When a drone's parachute is shot upward, its canister kicks down with 943 N. This part carries that kick past a thin plastic lid into the frame. Heights are from the arm axes, positions from the canister's axis. The canister rests on four washers, 12 mm across, with undersides at z = 62.2 on a 34 mm circle at 45° to the x axis. Below each washer hangs a 7.6 mm screw head, and a gas cartridge 16.2 mm across hangs on the axis down to z = 46.7. The canister has to lift off with the lid, without loosening this part. The frame plate's top is at z = 26, with M3 threads at (±85, ±8). Other screw heads on it begin at x = ±93, and two pairs, 1.7 mm high, stand at (±62, ±24). Quantity: 40 a year.

The load arrives in the middle and the threads are 85 mm out, so the part is an arch: a flat crown, two legs sloping at 35° and two feet. The legs work mostly in compression. Each foot pushes outward with roughly 472 N / tan 35° = 674 N, shared by two screws.

The crown bends as well, since the washers stand 12 mm out and the legs begin at 27 mm: by at most 472 N × 15 mm = 7.1 N·m. Beside the large hole 32 mm of its width is left, so its faces see up to 7100 / (32 × 2.5² / 6) = 212 MPa, a little over the yield of about 190 MPa. It folds only at about 32 × 2.5² / 4 × 190 = 9.5 N·m. The crown therefore holds, but may stay slightly bent, and is checked after a shot.

It is one strip of 5052-H32, not the soft temper, 50 mm wide and 2.5 mm thick, laser cut and bent four times. This alloy bends well, and no tool is needed for 40 a year.

The washers simply sit on the crown. Holes of 8.2 mm under them let the screw heads through, and an 18 mm hole clears the cartridge, so the canister lifts straight off. The washers still bear on 60 mm² each, about 4 MPa. The feet end at x = ±89, short of the neighbouring screw heads, and the sloping legs pass over the inner ones.

The model, in CadQuery:

```python
"""Canister bridge. An arch under the canister, which leads its recoil into the frame beside the side arms."""

import math
import cadquery as cq

M3_CLEAR = 3.4
LID_ROWS = [(34, 128, 209), (41, 123, 202), (50, 112, 186), (57, 98, 162), (62, 80, 132), (65, 59, 97)]
COVER_WALL = 1.8
LID_TOP = LID_ROWS[-1][0]
PLATE_T, PLATE_GAP = 2, 48
DECK_Z = PLATE_GAP / 2 + PLATE_T
BRIDGE_T, BRIDGE_BEND, BRIDGE_W, BRIDGE_TOP_X, BRIDGE_SLOPE, BRIDGE_END = 2.5, 3, 50, 27, 35, 89
BRIDGE_SCREWS = [(x, y) for x in (-85, 85) for y in (-8, 8)]
CAN_WASHER_T = 1
GAS_CLEAR = 18
CAN_PCD = 34
BRIDGE_Z = LID_TOP - COVER_WALL - CAN_WASHER_T


def polar(r, angle):
    return r * math.cos(math.radians(angle)), r * math.sin(math.radians(angle))


CAN_SCREWS = [polar(CAN_PCD / 2, 45 + 90 * k) for k in range(4)]
BRIDGE_FOOT_X = BRIDGE_TOP_X + (BRIDGE_Z - BRIDGE_T - DECK_Z) / math.tan(math.radians(BRIDGE_SLOPE))
BRIDGE_HOLES = [([(0, 0)], GAS_CLEAR), (CAN_SCREWS, 8.2), (BRIDGE_SCREWS, M3_CLEAR)]

upper = [(BRIDGE_TOP_X, BRIDGE_Z), (BRIDGE_FOOT_X, DECK_Z + BRIDGE_T), (BRIDGE_END, DECK_Z + BRIDGE_T)]
inward = BRIDGE_T * math.tan(math.radians(BRIDGE_SLOPE / 2))
lower = [(BRIDGE_END, DECK_Z), (BRIDGE_FOOT_X - inward, DECK_Z), (BRIDGE_TOP_X - inward, BRIDGE_Z - BRIDGE_T)]
side = [(-x, z) for x, z in upper[::-1]] + upper + lower + [(-x, z) for x, z in lower[::-1]]

bridge = cq.Workplane("XZ").polyline(side).close().extrude(BRIDGE_W / 2, both=True)
for bends, r in (((upper[1], lower[2]), BRIDGE_BEND), ((upper[0], lower[1]), BRIDGE_BEND + BRIDGE_T)):
    bridge = (
        bridge.edges("|Y")
        .filter(lambda e: any(math.dist((abs(e.Center().x), e.Center().z), p) < 0.01 for p in bends))
        .fillet(r)
    )

bridge = bridge.copyWorkplane(cq.Workplane("XY", origin=(0, 0, BRIDGE_Z)))
for points, d in BRIDGE_HOLES:
    bridge = bridge.pushPoints(points).hole(d)

result = bridge
```
